- Thumb key on a toy's hand-held radio controller. Each controller has four alike, so 200,000 are needed a year.
- Heights are from the top of the circuit board.
- Below it is a tactile switch: body 6 x 6 mm and 3.5 mm high, round button 3.5 mm across with its top at 9.5 mm. It closes at 1.6 N after 0.25 mm.
- Above it is the controller's shell, with a 10.8 mm hole whose rim is at 13.6 mm. From below, the hole is widened to 12.2 mm up to a ledge at 11.7 mm.
- The key drops into the upturned shell before the board goes in. It must not fall out afterwards, or rattle by more than 0.5 mm.
- A hard thumb may press with 50 N, which the switch's button must not carry alone.
- The key should stand 1.5 to 2.5 mm proud of the rim.

The switch already has a spring, so the key can be one loose piece that rests on the button, with a silicone disc between them.

It is 10.4 mm across, with 0.2 mm of play all round in its hole, and its domed top stands 2 mm above the rim. A flange 11.8 mm across sits 0.4 mm under the shell's ledge and keeps the key in.

A sleeve inside, 5.6 mm across with a 3.7 mm bore, centres the key on the button. It ends 0.55 mm above the switch's body. The switch closes after 0.25 mm. Once a hard press has also squeezed the disc by 0.3 mm, the sleeve lands on the body, which then shares the load. Whether the button survives that is to be tested.

Without the disc, the key would miss the 50 N need. Once the switch has closed, its acetal button gives only about 0.01 mm under 50 N, so the sleeve would stay some 0.3 mm short of the body and the button would carry the whole load. A smaller gap could stop the key before the switch closes.

The disc is silicone of 50 Shore A, 3.5 mm across and 1 mm thick. It is dropped into the key's bore before the board goes in. The key bears on it around a 2.3 mm blind hole, on 5.5 mm², with a stiffness of about 3 MPa. At 1.6 N it gives about 0.1 mm (1.6 × 1 / (3 × 5.5)), so the switch closes while the sleeve still has 0.2 mm to go. Silicone keeps its volume and has little room to spread in the bore, so under more load it swells into the blind hole and stiffens. I estimate that 0.3 mm takes 10 to 20 N. The sleeve then lands, and of 50 N the body takes at least 30 N.

The key is injection moulded in ABS, which takes a glossy surface. It parts at the flange, so the parting line and gate are hidden in the shell. The underside is hollowed, and the small blind hole continues above the disc, to avoid a thick middle that would sink the visible face.

CAD program (build123d, mm):

```python
"""Face key. z = 0 is 3 mm above the top of the circuit board."""

import math
from build123d import *

FINE_DRAFT = 0.6  # ribs, bosses and bores
SLIP = 0.2
FACE_KEY_D = 10.4
TRIM_KEY_D = 7
KEY_FLANGE = 0.7
KEY_UNDER = 7.3
PAD_BOARD_TOP = -3
TACT_H = 9.5
TACT_BUTTON_D = 3.5
TACT_TRAVEL = 0.25
TACT_BODY = (6, 3.5)
OVERTRAVEL = 0.3
CUSHION = 1  # a silicone disc between button and key, which gives by the overtravel


def lean(height, angle=FINE_DRAFT):
    return abs(height) * math.tan(math.radians(angle))


def post(d, root, tip, mode=Mode.ADD, angle=FINE_DRAFT):
    """A drafted round along z, d across at its tip and wider at its root: a boss, or a cored hole."""
    radii = (d / 2 + lean(tip - root, angle), d / 2)
    with Locations((0, 0, (root + tip) / 2)):
        return Cone(*(radii if root < tip else radii[::-1]), abs(tip - root), mode=mode)


def lead_in(d, mouth, inward, lead=0.3):
    """The chamfer at the mouth of a hole that runs up (1) or down (-1) from there."""
    return turned([(0, mouth), (d / 2 + lead, mouth), (d / 2 - 0.1, mouth + inward * (lead + 0.1)), (0, mouth + inward * (lead + 0.1))], Mode.SUBTRACT)


def turned(profile, mode=Mode.ADD):
    """A body of revolution about z through (r, z); a third number rounds that corner."""
    face = Face(Wire.make_polygon([(p[0], 0, p[1]) for p in profile]))
    for r, z, radius in (p for p in profile if len(p) == 3):
        face = face.fillet_2d(radius, [face.vertices().sort_by_distance((r, 0, z))[0]])
    return add(Solid.revolve(face, 360, Axis.Z), mode=mode)


TACT_TOP = PAD_BOARD_TOP + TACT_H
d = FACE_KEY_D
top = 12.6
crown = 0.5
body = TACT_BODY
travel = TACT_TRAVEL

r, flange, end = d / 2, KEY_UNDER + 1, PAD_BOARD_TOP + body[1] + travel + OVERTRAVEL
with BuildPart() as cap:
    with BuildSketch(Plane.XZ):
        with BuildLine():
            Spline((0, top), (r - 0.7, top - crown), (r - 0.06, top - crown - 0.8), tangents=((1, 0), (0.03, -1)))
            Polyline((r - 0.06, top - crown - 0.8), (r, flange), (r + KEY_FLANGE, flange), (r + KEY_FLANGE, KEY_UNDER), (0, KEY_UNDER), (0, top))
        make_face()
    revolve()
    if d > TRIM_KEY_D:
        turned([(0, KEY_UNDER), (r - 1.2, KEY_UNDER), (r - 1.3, top - crown - 1.4), (0, top - 1.5)], Mode.SUBTRACT)
    post(TACT_BUTTON_D + 2.1, top - 1.2, end)
    post(TACT_BUTTON_D + SLIP, end, TACT_TOP + CUSHION, Mode.SUBTRACT)
    lead_in(TACT_BUTTON_D + SLIP, end, 1)
    post(2.2, TACT_TOP, top - 1.8, Mode.SUBTRACT)

result = cap.part
```
